Each finger of our cable-worked hand is closed by a 0.65 mm braided cord that passes over a sheave on the knuckle pin. Just beyond it the cord has to be held down in the finger, and must never jump off the sheave when it goes slack. Design the roller for that.

From the knuckle pin, the roller's own pin lies 10.5 mm toward the tip and 0.5 mm to the palm side. It is a 2 mm dowel across a channel 7 mm wide, whose floor is 6.3 mm below the knuckle pin. The sheave is 13.8 mm across its rim and 1.7 mm wide, and its middle plane lies 2.55 mm to one side of the channel's middle. The cord can pull with 150 N, and the roller turns a little with every grip. It is greased once, at assembly. Four fingers a hand, forty a year.

The flange does the guarding. The two pins are 10.51 mm apart, so a 6.4 mm rim leaves 10.51 − 6.9 − 3.2 = 0.41 mm to the sheave's rim, and a 0.65 mm cord can't get through.

The groove is 0.8 mm wide and goes down to a 2 mm radius. That bends the cord at three times its diameter and still leaves 0.95 mm of wall over the bore.

The cord's plane is off centre, so the grooved disc, 1.7 mm wide, sits at one end, and a 3.2 mm hub 5.1 mm long reaches the other wall. In all it is 6.8 mm long in the 7 mm channel, which keeps the groove in line with the sheave without any spacers.

It is turned from 7075 bar in one setting, with a drilled 2.1 mm bore to run greased on the dowel. Hard anodising, 25 µm thick, gives the groove a surface that the braid won't wear quickly.

CAD program (FreeCAD, mm):

```python
"""Base roller, drawn about its own pin, not the knuckle pin: z runs along it, with the middle of the groove at z = 0 and the hub below."""

import FreeCAD as App
import Part
from FreeCAD import Vector

SIDE_PLAY = 0.1
slot = 7
GUIDE_D = 2
ROLLER_ROOT, ROLLER_RIM, ROLLER_HUB = 2, 3.2, 1.6  # radii; every roller's flanges come within 0.5 of its sheave's, so no slack tendon passes
SHEAVE_W, SHEAVE_GROOVE, SPOOL_PLAY = 1.7, 0.8, 0.1
FAR = 60  # a cut that goes right through

spool_l = slot - 2 * SIDE_PLAY  # It is as long as its joint's spool.
bore = GUIDE_D + SPOOL_PLAY  # all run greased on their pins
half, below = SHEAVE_W / 2, spool_l - SHEAVE_W

part = Part.makeCylinder(ROLLER_RIM, SHEAVE_W, Vector(0, 0, -half))
hub = Part.makeCylinder(ROLLER_HUB, below + SHEAVE_W, Vector(0, 0, -half - below))
part = part.fuse(hub).removeSplitter()

base = Vector(0, 0, -SHEAVE_GROOVE / 2)
groove = Part.makeCylinder(FAR, SHEAVE_GROOVE, base).cut(Part.makeCylinder(ROLLER_ROOT, SHEAVE_GROOVE, base))
part = part.cut(groove)
part = part.cut(Part.makeCylinder(bore / 2, 2 * FAR, Vector(0, 0, -FAR)))

result = part.removeSplitter()
Part.show(result)
```
